An energy chain 290 mm wide and 70 mm high lies in an open trough 4.3 m long, and this part is the half of the trough nearest the moving carriage, 40 a year. Measured from the left end as seen from the carriage, 50 mm wide support arms lie under it at 270, 2350 and 4230 mm, with M6 screws coming up 90 mm from the chain's centre line; 110 mm from that line, the chain's fixed end has an M8 thread at 1475 mm and a terminal box stands on top with an M6 screw at 1080 mm. The outer face must lie 165 mm from the centre line, since the carriage's edge passes 15 mm beyond it, and this half carries about 4 kg of chain and cables per metre in a hall with oil mist.

A floor and a side wall in one piece are what an angle section offers. Rolled 150 × 100 mm angle starts at 10 mm thick, so I have a 150 × 100 × 6 mm one folded from steel plate 4300 mm long, with an inside radius of 10 mm. The model draws that corner sharp; the real bend ends 16 mm from the outer face, 4 mm short of the chain's edge. The 150 mm leg is the floor. The upright stands 94 mm above it, 24 mm higher than the chain, and keeps the chain from wandering out.

The longest span between arms is 2080 mm. Angle and chain together weigh about 15.5 kg/m, and the section sags about 0.2 mm under that, so stiffness is no problem.

The support screws come from below and the box's screw from above, so their holes are tapped M6 straight into the 6 mm floor and need no nuts under the chain. The chain's own end is threaded, so it gets a plain 9 mm hole. Five holes and paint finish it.

The model, in build123d:

```python
"""Inner trough side. x runs from the left end as seen from the carriage, y from the outer face toward the chain's centre line, and z up from the floor's underside. BEAM_X0, FRAME_XS and the like are places along the hall, which count the other way."""

from collections import namedtuple
from build123d import *

LEAD = 1  # lead-in chamfer of pilots and seats
G_QUARTER = 13.16  # ISO 228 G1/4
PITCH = {3: 0.5, 4: 0.7, 5: 0.8, 6: 1, 8: 1.25, 10: 1.5, 12: 1.75, G_QUARTER: 1.337, 16: 2, 18: 1, 20: 2.5}
TAP_DRILL = {3: 2.5, 4: 3.3, 5: 4.2, 6: 5, 8: 6.8, 10: 8.5, 12: 10.2, G_QUARTER: 11.8, 16: 14, 18: 17, 20: 17.5}
CLEAR = {3: 3.4, 4: 4.5, 5: 5.5, 6: 6.6, 8: 9, 10: 11, 12: 13.5, 16: 17.5, 20: 22}
BEAM_X0 = -3470
TROUGH_W = 330
TROUGH_L = 4300
TROUGH_ANGLE = (150, 100, 6)
TROUGH_SCREW_Y = 90
FRAME_XS = (-3400, -1520, 560)
CHAIN_PITCH = 90
CHAIN_LINKS = (11, 9, 21)  # lower run, bow, upper run
CHAIN_BOW_X = -1590
CHAIN_FIXED_X, CHAIN_MOVING_X = (CHAIN_BOW_X + (n - 0.5) * CHAIN_PITCH for n in CHAIN_LINKS[::2])
CHAIN_SCREW_Y = 110
TERMINAL_X = -250
Bore = namedtuple("Bore", "name plane d depth cored", defaults=(0,))
Pocket = namedtuple("Pocket", "name plane sketch depth")
Keyway = namedtuple("Keyway", "name plane key")
Groove = namedtuple("Groove", "name plane inner outer depth")  # a ring between two diameters
Holes = namedtuple("Holes", "name plane spots d depth kind", defaults=("drilled",))  # drilled, sunk, tapped, tapped through or reamed
WAYS = {"+X": (1, 0, 0), "-X": (-1, 0, 0), "+Y": (0, 1, 0), "-Y": (0, -1, 0), "+Z": (0, 0, 1), "-Z": (0, 0, -1)}
PAD_CORNER = 10


def facing(way, x=0, y=0, z=0):
    """The plane through a point whose normal points out of the metal."""
    return Plane((x, y, z), x_dir=(0, 1, 0) if "X" in way else (1, 0, 0), z_dir=WAYS[way])


def moved(plane, u=0, v=0, w=0):
    return Plane(plane.from_local_coords((u, v, w)), x_dir=plane.x_dir, z_dir=plane.z_dir)


def clear(name, plane, spots, m, depth):
    return Holes(name, plane, spots, CLEAR[m], depth)


def tapped(name, plane, spots, m, depth, through=False):
    return Holes(name, plane, spots, m, depth, "tapped through" if through else "tapped")


def lead_of(bore):
    return LEAD if bore.d > 30 else LEAD / 2


def outline(corners, radius=0):
    """A polygon; a third number rounds that corner, and a radius all of them."""
    with BuildSketch() as sketch:
        Polygon(*(corner[:2] for corner in corners), align=None)
        if radius:
            fillet(sketch.vertices(), radius)
        for x, y, r in (corner for corner in corners if len(corner) == 3):
            fillet(sketch.vertices().sort_by_distance((x, y, 0))[0], r)
    return sketch.sketch


def turned(profile, plane=Plane.XY):
    """A solid of revolution about the plane's normal, from (radius, height) corners."""
    with BuildPart() as solid:
        with BuildSketch(Plane(plane.origin, x_dir=plane.x_dir, z_dir=-plane.y_dir)):
            add(outline(profile))
        revolve(axis=Axis(plane.origin, plane.z_dir))
    return solid.part


def rod(d, z0, z1, plane=Plane.XY):
    return Solid.make_cylinder(d / 2, z1 - z0, plane.offset(z0))


def cutters(cut):
    """What one machined feature takes away."""
    if isinstance(cut, Holes):
        places = [moved(cut.plane, *spot) for spot in cut.spots]
        solids = [rod(cut.d, -cut.depth, 0.5, place) for place in places]
        return solids + [rod(TAP_DRILL[cut.d], -cut.depth - 2 * PITCH[cut.d], 0, place) for place in places if cut.kind == "tapped"]
    if isinstance(cut, Bore):
        r, lead = cut.d / 2, lead_of(cut)
        return [turned([(0, -cut.depth), (r, -cut.depth), (r, -lead), (r + lead, 0), (0, 0)], cut.plane)]
    if isinstance(cut, Groove):
        return [turned(span((cut.inner / 2, cut.outer / 2), (-cut.depth, 0)), cut.plane)]
    if isinstance(cut, Pocket):
        return [prism(cut.sketch, cut.plane, 0, cut.depth)]
    with BuildPart() as solid:
        if isinstance(cut, Keyway):
            with BuildSketch(cut.plane.offset(-cut.key.sunk)):
                SlotOverall(cut.key.length, cut.key.w)
            extrude(amount=cut.key.h)
        else:
            with BuildSketch(cut.plane):
                RectangleRounded(*cut.size, PAD_CORNER) if isinstance(cut.size, tuple) else Circle(cut.size / 2)
                if cut.spigot:
                    Circle(cut.spigot / 2, mode=Mode.SUBTRACT)
            extrude(amount=cut.stock)
    return [solid.part]


def machine(cuts):
    """Takes the listed faces, bores, keyways and holes out of the piece that is being built."""
    if cuts:
        add([solid for cut in cuts for solid in cutters(cut)], mode=Mode.SUBTRACT)


def span(x, y):
    return [(x[0], y[0]), (x[1], y[0]), (x[1], y[1]), (x[0], y[1])]


def prism(sketch, plane, above, below=0, draft=0):
    """The sketch drawn out to both sides of a plane, with draft away from it."""
    with BuildPart() as solid:
        for amount, way in ((above, 1), (below, -1)):
            if amount:
                with BuildSketch(plane):
                    add(sketch)
                extrude(amount=way * amount, taper=draft)
    return solid.part


def trough_cuts(inner):
    along = lambda x: TROUGH_L - (x - BEAM_X0) if inner else x - BEAM_X0
    wall = TROUGH_ANGLE[2]
    return [
        tapped("frame screws", facing("-Z", y=TROUGH_W / 2 - TROUGH_SCREW_Y), [(along(x), 0) for x in FRAME_XS], 6, wall, True),
        clear("chain screw", facing("-Z", y=TROUGH_W / 2 - CHAIN_SCREW_Y), [(along(CHAIN_FIXED_X), 0)], 8, wall),
        tapped("terminal box screw", facing("+Z", y=TROUGH_W / 2 - CHAIN_SCREW_Y, z=wall), [(along(TERMINAL_X), 0)], 6, wall, True),
    ]


inner = True

width, height, wall = TROUGH_ANGLE
with BuildPart() as side:
    with BuildSketch(Plane.YZ):
        Polygon((0, 0), (width, 0), (width, wall), (wall, wall), (wall, height), (0, height), align=None)
    extrude(amount=TROUGH_L)
    machine(trough_cuts(inner))

result = side.part
```
